An upright guard covers each side of a quadcopter's camera, standing between two horizontal plates whose posts hold them 30.0 mm apart. Each plate has a round-ended slot for it, 4.4 × 1.6 mm and 2 mm deep, one straight above the other. Taking the slots' centre line as datum, an M2 camera screw with a 4.7 mm flange crosses 0.9 mm ahead of it at mid-height and clamps through the guard on to a soft ear. A clip starts 9.2 mm ahead; behind, an arm clamp starts at 4.2 mm and rises 8 mm from the lower plate. The camera pulls with about 1 N at most. No screws may be added, and 4,000 guards are needed yearly, at low cost.

With no screws of its own, the guard must be held by its fit. I rout it from 1.5 mm phenolic laminate, which enters the 1.6 mm slots.

Its shoulders are 30.15 mm apart, 0.15 mm more than the posts, so the closing plates spring on to them and pinch it. The tabs are 3.45 mm wide, and their corners wedge about 0.09 mm tight in the slots' round ends. That is true of sheet 1.50 mm thick: at 1.45 mm the tabs are 0.03 mm loose, at 1.55 mm 0.25 mm tight, and ordinary phenolic sheet varies by more than this. So each sheet must be measured before routing, refused if over 1.55 mm, and the tabs' width set to keep the 0.09 mm: 3.57 mm for 1.45 mm sheet, 3.29 mm for 1.55 mm. At 1.8 mm high they stay below the plates' outer faces. Reliefs of 1.6 mm diameter at the tab roots let the shoulders seat flat, and need a small cutter.

The guard reaches 9 mm forward. Its rear edge stops at 3.8 mm beside the arm clamp, then slopes out to 5 mm above it.

The screw hole is 3.2 mm. An M2 screw can shift 0.6 mm in it to find the camera's thread, and the flange still covers the hole.

The part in FreeCAD (millimetres):

```python
"""Side plate, the camera's guard, drawn lying flat: x runs aft from the slots' centre line, y up from the lower shoulder.

TAB_Y and PIVOT_Y are places along the craft, aft positive; only their difference counts here.
"""

import math

import FreeCAD as App
import Part
from FreeCAD import Vector

SIDE_T = 1.5
STANDOFF_L = 30
TAB_Y = -30.8
PIVOT_Y = -31.7
PINCH = 0.15  # it is this much taller than the standoffs, so the top screws spring both plates on to its shoulders
SIDE_H = STANDOFF_L + PINCH
TAB_W = 3.45
TAB_H = 1.8
TAB_LEAD, RELIEF_D = 0.4, 1.6  # rounded tips and relieved roots
SIDE_FRONT, SIDE_REAR, PIVOT_D, PIVOT_HOLE = -9, 5, 3.2, (PIVOT_Y - TAB_Y, SIDE_H / 2)
SIDE_STEP, SIDE_STEP_FROM, SIDE_STEP_TO = 3.8, 9, 13  # clears the arm clamp
SIDE_CORNERS = [(SIDE_FRONT, 0, 1), (SIDE_STEP, 0, 0), (SIDE_STEP, SIDE_STEP_FROM, 2), (SIDE_REAR, SIDE_STEP_TO, 2),
                (SIDE_REAR, SIDE_H, 0.5), (SIDE_FRONT, SIDE_H, 1)]


def outline(corners):
    """The face inside straight edges through corners (x, y, radius)."""
    points = [Vector(x, y, 0) for x, y, _ in corners]
    bends = []  # start, middle and end of each corner's arc
    for i, (_, _, radius) in enumerate(corners):
        point = points[i]
        back = (points[i - 1] - point).normalize()
        ahead = (points[(i + 1) % len(points)] - point).normalize()
        half = back.getAngle(ahead) / 2
        setback = radius / math.tan(half)
        middle = point + (back + ahead).normalize() * (radius / math.sin(half) - radius)
        bends.append((point + back * setback, middle, point + ahead * setback))

    edges = []
    for i, (start, middle, end) in enumerate(bends):
        edges.append(Part.LineSegment(bends[i - 1][2], start).toShape())
        if corners[i][2] > 0:
            edges.append(Part.Arc(start, middle, end).toShape())
    return Part.Face(Part.Wire(edges))


plate = outline(SIDE_CORNERS).extrude(Vector(0, 0, SIDE_T))

relief_x = (TAB_W + RELIEF_D) / 2
cutters = [Part.makeCylinder(RELIEF_D / 2, SIDE_T + 2, Vector(x, y, -1))
           for x in (-relief_x, relief_x) for y in (0, SIDE_H)]
cutters.append(Part.makeCylinder(PIVOT_D / 2, SIDE_T + 2, Vector(*PIVOT_HOLE, -1)))
plate = plate.cut(cutters)

# The tabs stand on the shoulders, between the reliefs
tab = outline([(-TAB_W / 2, -TAB_H, TAB_LEAD), (TAB_W / 2, -TAB_H, TAB_LEAD),
               (TAB_W / 2, 0, 0), (-TAB_W / 2, 0, 0)]).extrude(Vector(0, 0, SIDE_T))
upper_tab = tab.mirror(Vector(0, SIDE_H / 2, 0), Vector(0, 1, 0))
plate = plate.multiFuse([tab, upper_tab]).removeSplitter()

result = plate
Part.show(result)
```
